The last gear of a robot vacuum's wheel drive turns the axle that carries the wheel. Heights are from the underside of the axle's collar.

- Axle: a collar of 7.6 mm from 0 to 1.2 mm, then a straight-knurled seat up to 7.6 mm, whose crests stand 0.25 mm over a 6 mm bore, then a taper to 5 mm at 8.6 mm.
- Thrust washers face the gear at 0 mm (9.5 mm outside) and at 8.6 mm (9 mm outside).
- Driving pinion: 12 teeth, module 0.8, pressure angle 25 degrees, shift +0.2, 17.6 mm from the axle, from 0 to 5.5 mm. Reduction 2.67 to 1.
- Above that pinion, on the same axis, turns a wheel 24.1 mm across, up to 8.9 mm.
- Torque 0.6 N m for a moment, both ways, with no play on the axle.
- Yearly need: 200,000.

The ratio gives 32 teeth. Acetal suits them: it slides well in grease and moulds accurately, and the teeth come finished from the mould. At 0.6 N m they carry 47 N on a 5 mm face.

To turn without play the gear is pressed on the knurl, down to the collar. The bore is 6 mm, and a recess of 7.8 x 1.2 mm lets the collar sink in flush, so the lower washer meets a level face. Past the bore's 0.3 mm lead-in the grip is 6.1 mm long, because the hub rises above the teeth to 8.6 mm. The neighbouring wheel leaves only 5.6 mm of radius there, so the hub is 10 mm across, with 2 mm of wall round the knurl.

Between hub and rim I core the gear to a web of 1.8 mm, which carries the torque across, and six ribs keep the rim from tilting. The three gates sit in shallow wells at 7.4 mm radius, outside the lower washer.

The model, in FreeCAD:

```python
"""Output gear."""

import math

import FreeCAD as App
import Part
from FreeCAD import Vector

AXLE = Vector(0, 0, 0)
Z = Vector(0, 0, 1)


def polar(centre, radius, angle):
    return centre + Vector(radius * math.cos(math.radians(angle)), radius * math.sin(math.radians(angle)), 0)


DRAFT = 1
LEAD_IN, INSIDE_RADIUS = 0.3, 0.5
STAGES = [(0.4, 11, 33, 0.3), (0.6, 13, 38, 0.3), (0.7, 13, 33, 0.3), (0.8, 12, 32, 0.2)]
HELIX = 20  # first stage only
PRESSURE_ANGLES = (20, 20, 20, 25)  # the last stage's broad roots bear the stalled motor
THINNING = 0.06  # each gear's half of the backlash
OUTPUT_LEVELS = (-14.6, -9.6, -6)
GEAR_WEB = 1.8
OUTPUT_HUB_D = 10
OUTPUT_RIBS = 6
GATES, GATE_D, GATE_RADII = 3, 1.1, (4.4, 6.8, 7.2, 7.4)  # each gear's ring of pin gates, outside its thrust face
GATE_WELL_D, GATE_WELL_DEPTH, GATE_STUB = 2.8, 0.5, 0.45
AXLE_D = 6
COLLAR_D, COLLAR_THICK, COLLAR_PLAY = 7.6, 1.2, 0.2


def strip(start, end, width, level, to, draft=DRAFT):
    """A rib along x between two levels, narrowing by its draft."""
    outlines = []
    for z, inset in ((level, 0), (to, abs(to - level) * math.tan(math.radians(draft)))):
        x0, x1, y = start + inset, end - inset, width / 2 - inset
        outlines.append(Part.makePolygon([
            Vector(x0, -y, z), Vector(x1, -y, z), Vector(x1, y, z), Vector(x0, y, z), Vector(x0, -y, z)]))
    return Part.makeLoft(outlines, True, True)


def cone(at, d0, z0, d1, z1):
    """A round boss or hole between two diameters at two levels."""
    (z0, d0), (z1, d1) = sorted([(z0, d0), (z1, d1)])
    base = at + Vector(0, 0, z0)
    if d0 == d1:
        return Part.makeCylinder(d0 / 2, z1 - z0, base)
    return Part.makeCone(d0 / 2, d1 / 2, z1 - z0, base)


def post(at, d, root, tip, draft=DRAFT):
    return cone(at, d, root, d - 2 * abs(tip - root) * math.tan(math.radians(draft)), tip)


def bore(at, d, mouth, floor, lead_in=LEAD_IN):
    """A hole from its mouth to its floor, with a chamfer at the mouth."""
    chamfer = cone(at, d + 2 * lead_in, mouth, d, mouth + math.copysign(lead_in, floor - mouth))
    return post(at, d, mouth, floor, 0).fuse(chamfer)


def pitch_radius(stage, count):
    return STAGES[stage][0] * count / 2 / math.cos(math.radians(HELIX if stage == 0 else 0))


def gear_sizes(stage, wheel):
    """Module, teeth, shift, and the radii of pitch circle, tips and roots."""
    module, count, shift = STAGES[stage][0], STAGES[stage][2 if wheel else 1], STAGES[stage][3] * (-1 if wheel else 1)
    pitch = pitch_radius(stage, count)
    return module, count, shift, pitch, pitch + module * (1 + shift), pitch - module * (1.25 - shift)


def teeth(stage, wheel):
    """Involute teeth with round roots; the first tooth lies on x."""
    module, count, shift, pitch, tip, root = gear_sizes(stage, wheel)
    transverse, slope = 2 * pitch / count, math.tan(math.radians(PRESSURE_ANGLES[stage]))
    base = pitch * math.cos(math.atan(slope * transverse / module))
    thickness = transverse * (math.pi / 2 + 2 * shift * slope) - THINNING

    def involute(radius):
        angle = math.acos(min(base / radius, 1))
        return math.tan(angle) - angle

    def half(radius):
        return math.degrees(thickness / (2 * pitch) + involute(pitch) - involute(radius))

    def flank(side, radii):
        curve = Part.BSplineCurve()
        curve.interpolate([polar(AXLE, r, side * half(r)) for r in radii])
        return curve.toShape()

    foot = root + 0.25 * module
    radii = [foot + (tip - foot) * k / 6 for k in range(7)]
    tooth = [
        flank(-1, radii),
        Part.Arc(*(polar(AXLE, tip, side * half(tip)) for side in (-1, 0, 1))).toShape(),
        flank(1, radii[::-1]),
        Part.Arc(polar(AXLE, foot, half(foot)), polar(AXLE, root, 180 / count), polar(AXLE, foot, 360 / count - half(foot))).toShape(),
    ]
    outline = [edge.rotated(AXLE, Z, 360 * k / count) for k in range(count) for edge in tooth]
    return Part.Face(Part.Wire(outline))


def gates(stage):
    return [polar(AXLE, GATE_RADII[stage], 360 * (k + 0.25) / GATES) for k in range(GATES)]


def gate_wells(gear, stage):
    """What is left of each gate stays below the gear's back."""
    for at in gates(stage):
        gear = gear.cut(post(at, GATE_WELL_D, 0, GATE_WELL_DEPTH, 20))
        gear = gear.fuse(post(at, GATE_D + 0.1, GATE_WELL_DEPTH, GATE_WELL_DEPTH - GATE_STUB, 5))
    return gear


face, height = (level - OUTPUT_LEVELS[0] for level in OUTPUT_LEVELS[1:])
root = gear_sizes(3, True)[5]

gear = teeth(3, True).extrude(Vector(0, 0, face))

# The hollow between the hub and the rim
gear = gear.cut(post(AXLE, 2 * root - 2 * GEAR_WEB, face, GEAR_WEB))
gear = gear.fuse(post(AXLE, OUTPUT_HUB_D, GEAR_WEB, height))
gear = gear.makeFillet(INSIDE_RADIUS, [e for e in gear.Edges if abs(e.CenterOfMass.z - GEAR_WEB) < 1e-4])

rib = strip(OUTPUT_HUB_D / 2 - 0.8, root - GEAR_WEB + 0.7, 1.2, GEAR_WEB, face - 0.4)
for k in range(OUTPUT_RIBS):
    gear = gear.fuse(rib.rotated(AXLE, Z, 360 * k / OUTPUT_RIBS))

# Pressed on the axle's knurl, down to the collar
gear = gear.cut(bore(AXLE, COLLAR_D + COLLAR_PLAY, 0, COLLAR_THICK))
gear = gear.cut(bore(AXLE, AXLE_D, COLLAR_THICK, height))
gear = gate_wells(gear, 3)

result = gear.removeSplitter()
Part.show(result)
```
